- Collects the exhaust of four ejector cartridges and holds their rear ends and the silencing felt.
- Datum: centre of the front face, z to the rear.
- Front: cartridges at x = ±12.5, ±29, y = 0, with spigots 13.9 in diameter, 9 long, on O-rings for a 14 mm bore. Their diffusers end 9 wide.
- A tie bar on the axis has an M4 thread, 12 deep. A cap screw M4 × 25 on a 1 mm seal ring holds this part to it from behind.
- Rear: a sponge seal presses on the end face, at z = 75.
- Room: 76 × 25.5, R8, under vacuum outside; slides in by hand.
- Felt: 48 mm of length, in layers.
- Load: 6 bar on the spigots pushes this part off with 4 × 92 N.
- Made 120 times a year.

Vacuum outside and exhaust inside must stay apart, so I mill one closed shell from 6061-T6.

From the front come 15 mm of wall, a plenum of 12 and a felt room of 48, which make up the 75. The wall holds sockets 9.5 deep, with 9 mm bores behind them that don't narrow the diffusers. The plenum joins the four jets and has room for the tie screw's head. That screw carries 370 N, about 42 MPa in an M4, and reaches 9 mm into the bar.

The felt room is 68 × 17.5 mm with round ends, and the plenum 67 × 15. Round ends let a stout cutter reach the full 60 mm. The sides are 3.5 mm thick, which leaves a land for the sponge seal.

The outline, 75 × 24.5, has 0.5 mm of play all round.

CAD program (build123d, mm):

```python
"""Rear housing. The cartridges blow into a plenum, and from there through the silencer pads."""

from build123d import *

CLEAR_M4 = 4.5
LEAD_IN = 0.5
GEN_L = 218
VOID_W, VOID_H, VOID_R = 76, 25.5, 8  # the ejector's room
COVER_GASKET_FITTED = 0.8
INLET_X = 12.5
CARTRIDGE_XS = (-29, -INLET_X, INLET_X, 29)
CARTRIDGE_L = 120
SOCKET_D = 14
SOCKET_DEEP = 9.5
HOUSING_PLAY = 0.5  # the ejector slides in and out freely: both its housings seal on their end faces
FRONT_T = 22
REAR_BORE, REAR_WALL, PLENUM_W, PLENUM_H, PLENUM_L = 9, 3.5, 67, 15, 12
REAR_SEAL_FITTED = 2
EDGE = 0.3  # small chamfers
CARTRIDGE_PLAY = 0.6  # for its tolerance and 30 K of warming
TIE_L = CARTRIDGE_L + CARTRIDGE_PLAY
FELT_T = 8
FELT_COUNT = 6
FELT_DEEP = FELT_COUNT * FELT_T
COVER_Y = GEN_L / 2 + COVER_GASKET_FITTED
CARTRIDGE_Y = FRONT_T - COVER_Y
REAR_Y = CARTRIDGE_Y + TIE_L
REAR_T = COVER_Y - REAR_SEAL_FITTED - REAR_Y
DOWN = (Align.CENTER, Align.CENTER, Align.MAX)


def under(x, y, z):
    """A place whose z looks down."""
    return Location((x, y, z), (180, 0, 0))


def bored(d, depth, mouth=0):
    """A flat-bottomed or through hole, with a chamfer at its mouth."""
    Cylinder(d / 2, depth, align=DOWN, mode=Mode.SUBTRACT)
    if mouth:
        Cone(d / 2 - 0.1, d / 2 + mouth, mouth + 0.1, align=DOWN, mode=Mode.SUBTRACT)


EJECTOR_W, EJECTOR_H, EJECTOR_R = VOID_W - 2 * HOUSING_PLAY, VOID_H - 2 * HOUSING_PLAY, VOID_R - HOUSING_PLAY
FELT_ROOM_W, FELT_ROOM_H = EJECTOR_W - 2 * REAR_WALL, EJECTOR_H - 2 * REAR_WALL

with BuildPart() as housing:
    with BuildSketch():
        RectangleRounded(EJECTOR_W, EJECTOR_H, EJECTOR_R)
        Circle(CLEAR_M4 / 2, mode=Mode.SUBTRACT)
    extrude(amount=REAR_T)
    with BuildSketch(Plane.XY.offset(REAR_T)):
        SlotOverall(FELT_ROOM_W, FELT_ROOM_H)
    extrude(amount=-FELT_DEEP, mode=Mode.SUBTRACT)
    chamfer(housing.faces().sort_by(Axis.Z)[-1].edges(), EDGE)
    with BuildSketch(Plane.XY.offset(REAR_T - FELT_DEEP)):
        SlotOverall(PLENUM_W, PLENUM_H)
    extrude(amount=-PLENUM_L, mode=Mode.SUBTRACT)
    with Locations(*[under(x, 0, 0) for x in CARTRIDGE_XS]):
        bored(SOCKET_D, SOCKET_DEEP, LEAD_IN)
        bored(REAR_BORE, REAR_T - FELT_DEEP - PLENUM_L)

result = housing.part
```
